This upright shaft carries the forearm of a lifting arm and turns in the head's bearings. Heights are from the top of the forearm's root plate.
- Root plate: 40 mm pilot bore; six M10 threads on a 94 mm circle at 50, 90, 130, 230, 270 and 310°.
- A disc with a 64 mm bore lies at 13 to 23, held by the same screws. Two 12 mm pins at 25 and 205° pass through disc and shaft into the root plate and carry a stop's blow of 1.8 kNm.
- Lip seal for a 60 mm shaft at 35 to 43.
- Tapered bearings: bore 50 at 44 to 59, bore 35 at 215 to 229; the load turns with the shaft.
- Above: tab washer, 1.2 mm, and nut M35 × 1.5, 8 mm high.
- A 12 mm air tube runs through.
- Tilting moment 2.1 kNm, weight 1.8 kN.
- 120 a year.

The tilting moment peaks at the lower bearing and fades toward the upper one, so the shaft steps down from 50 to 35 mm. Its hardest-worked section is the 46 mm waist just above the lower bearing: about 1.95 kNm / 9.1 cm³ = 215 MPa. That calls for 42CrMo4.

A 120 mm flange, 13 mm thick, is turned in one with the shaft, so no weld lies in the load path. A 39.6 mm pilot below it finds the root plate, and a 63.6 mm step above it centres the disc. The flange has six 11 mm screw holes and two 12 mm pin holes.

Both bearing seats are cut in one chucking, 0.02 mm under size, so the nut can slide the upper cone to set the preload. The waist between them lets the lower cone pass freely. A 6 mm keyway at the top holds the tab washer.

The 22 mm bore gives the air tube 5 mm all round.

The model, in build123d:

```python
"""Elbow spindle. z = 0 is the underside of its pilot, 5 mm below the top of the root plate."""

from dataclasses import dataclass
from functools import cache
from math import cos, radians, sin, tan
from build123d import *

UP = (0, 0, 1)
PITCH = {4: 0.7, 5: 0.8, 6: 1, 8: 1.25, 10: 1.5, 12: 1.75, 14: 2, 16: 2}  # ISO 261, coarse
CLEAR = {4: 4.5, 5: 5.5, 6: 6.6, 8: 9, 10: 11, 12: 13.5, 14: 15.5, 16: 17.5}  # ISO 273, medium
DRILL_POINT = 118


@dataclass(frozen=True)
class Holes:
    """Like holes: where the drill enters, its way, and the depth at full size."""
    spots: list
    along: tuple
    d: float
    depth: float
    kind: str = "drill"  # drill, ream or tap
    blind: bool = False
    sink: float = 0
    counterbore: tuple = (0, 0)
    fine: float = 0

    @property
    def pitch(self):
        return self.fine or PITCH[self.d]

    @property
    def core(self):
        """The drill that goes first."""
        return round(self.d - self.pitch + 0.001, 1) if self.kind == "tap" else round(self.d - (0.1 if self.d < 10 else 0.2), 1) if self.kind == "ream" else self.d

    @property
    def core_depth(self):
        return self.depth + (2 * self.pitch if self.kind == "tap" else 1 if self.kind == "ream" else 0)


@dataclass(frozen=True)
class Steps:
    """A turned piece from z = 0 up: (diameter, length) outside and inside, its lead-in chamfer, and its threads (step, pitch)."""
    outside: list
    inside: list = ()
    chamfer: float = 1
    threads: tuple = ()

    @property
    def length(self):
        return sum(length for _, length in self.outside)


def circle_of(count, pitch_d, z=0, first=0):
    return [(pitch_d / 2 * cos(radians(first + 360 * k / count)), pitch_d / 2 * sin(radians(first + 360 * k / count)), z) for k in range(count)]


def cleared(spots, along, size, depth):
    return Holes(spots, along, CLEAR[size], depth)


WELD_GAP = 0.4
CONE_PLAY = 0.02  # the load turns with the spindle, so its cones are a sliding fit, and only the cups are pressed
DISC_T = 10
HEAD_BOTTOM = -50
ELBOW_H = 198
ELBOW_LOWER, ELBOW_UPPER, ELBOW_SEAL = (50, 72, 15), (35, 55, 14), (60, 72, 8)  # 32910, 32907 and the lip seal
ELBOW_NUT = (35, 48, 8)
KEYWAY_W, KEYWAY_DEPTH, KEYWAY_L = 6, 3, 10.5  # for a tab washer: L runs to the centre of its round end
LOWER_SEAT = 24
UPPER_SEAT = 18
ELBOW_BORE = 22
ELBOW_DISC_TOP = -62
ELBOW_PCD = 94
ROOT_D = 120
ROOT_PILOT_D = 40
ROOT_PILOT_H = 5
ELBOW_FLANGE_T = 13
ELBOW_DISC_BORE = 64
ELBOW_SPINDLE_Z = ELBOW_DISC_TOP - DISC_T - ELBOW_FLANGE_T - ROOT_PILOT_H
LOWER_CONE_Z, UPPER_CUP_Z = HEAD_BOTTOM + LOWER_SEAT - ELBOW_LOWER[2], HEAD_BOTTOM + ELBOW_H - UPPER_SEAT
ELBOW_SPINDLE = Steps([(ROOT_PILOT_D - WELD_GAP, ROOT_PILOT_H), (ROOT_D, ELBOW_FLANGE_T), (ELBOW_DISC_BORE - WELD_GAP, DISC_T), (ELBOW_SEAL[0], LOWER_CONE_Z - ELBOW_DISC_TOP),
                       (ELBOW_LOWER[0] - CONE_PLAY, ELBOW_LOWER[2] + 2), (46, UPPER_CUP_Z - LOWER_CONE_Z - ELBOW_LOWER[2] - 5), (ELBOW_UPPER[0] - CONE_PLAY, 13), (32.5, 4), (ELBOW_NUT[0] - CONE_PLAY, 10)],
                      [(ELBOW_BORE, UPPER_CUP_Z + 24 - ELBOW_SPINDLE_Z)], 1, ((8, 1.5),))
ROOT_SCREWS = [(x, y) for first in (50, 90, 130) for x, y, _ in circle_of(2, ELBOW_PCD, 0, first)]  # three on each side of the forearm
ELBOW_FLANGE_HOLES = cleared([(x, y, ROOT_PILOT_H) for x, y in ROOT_SCREWS], UP, 10, ELBOW_FLANGE_T)
DISC_PIN_D = 12
DISC_PIN_TURN = 25
FLANGE_PIN_HOLES = Holes(circle_of(2, ELBOW_PCD, ROOT_PILOT_H, DISC_PIN_TURN), UP, DISC_PIN_D, ELBOW_FLANGE_T)
CUT = Mode.SUBTRACT
HUNG = (Align.CENTER, Align.CENTER, Align.MAX)


def facing(origin, way):
    return Plane(origin=origin, z_dir=way).location


def spin(points, mode=Mode.ADD):
    """Revolves a half section of (radius, z) about Z."""
    with BuildSketch(Plane.XZ) as half:
        Polygon(*points, align=None)
    revolve(half.sketch, Axis.Z, mode=mode)


def drill(*groups):
    for h in groups:
        with Locations(*[facing(spot, -Vector(h.along)) for spot in h.spots]):
            Cylinder(h.d / 2, h.depth, align=HUNG, mode=CUT)
            if h.blind:
                Cylinder(h.core / 2, h.core_depth, align=HUNG, mode=CUT)
                with Locations((0, 0, -h.core_depth)):
                    Cone(0, h.core / 2, h.core / 2 / tan(radians(DRILL_POINT / 2)), align=HUNG, mode=CUT)
            if h.sink:
                Cone(0, h.sink / 2, h.sink / 2, align=HUNG, mode=CUT)
            if h.counterbore[0]:
                Cylinder(h.counterbore[0] / 2, h.counterbore[1], align=HUNG, mode=CUT)


def is_relief(steps, k):
    """A groove between two larger diameters: a waist, or where a thread runs out."""
    return 0 < k < len(steps) - 1 and steps[k - 1][0] > steps[k][0] < steps[k + 1][0]


def contour(steps, chamfer, inside=False):
    """(radius, z) along a stepped outside or bore, with a lead-in on each edge that stands out."""
    points, z, sign = [], 0, -1 if inside else 1
    for k, (d, length) in enumerate(steps):
        ends = []
        for j in (k - 1, k + 1):
            if not 0 <= j < len(steps):
                ends.append(chamfer if d else 0)
            else:
                drop = sign * (d - steps[j][0]) / 2
                ends.append(min(chamfer, drop / 2) if d and drop >= 0.6 and not (is_relief(steps, j) and not inside) else 0)
        first, last = ends
        points += [(d / 2 - sign * first, z), (d / 2, z + first)] if first else [(d / 2, z)]
        z += length
        points += [(d / 2, z - last), (d / 2 - sign * last, z)] if last else [(d / 2, z)]
    return points


def turn(piece):
    bore = contour(piece.inside, piece.chamfer, True) if piece.inside else [(0, 0), (0, piece.length)]
    bore = bore[:-1] if len(bore) > 2 and bore[-2][0] == 0 and bore[-3][0] == 0 else bore
    spin(contour(piece.outside, piece.chamfer) + bore[::-1])


def keyway(piece, d):
    """On the +x side of a shaft's top end."""
    with BuildSketch(Plane.YZ.offset(d / 2 - KEYWAY_DEPTH)) as slot:
        with Locations((0, piece.length)):
            SlotCenterToCenter(2 * KEYWAY_L, KEYWAY_W, rotation=90)
    extrude(slot.sketch, 2 * KEYWAY_DEPTH, mode=CUT)


@cache
def make_elbow_spindle():
    with BuildPart() as part:
        turn(ELBOW_SPINDLE)
        keyway(ELBOW_SPINDLE, ELBOW_NUT[0])
        drill(ELBOW_FLANGE_HOLES, FLANGE_PIN_HOLES)
    return part.part


result = make_elbow_spindle()
```
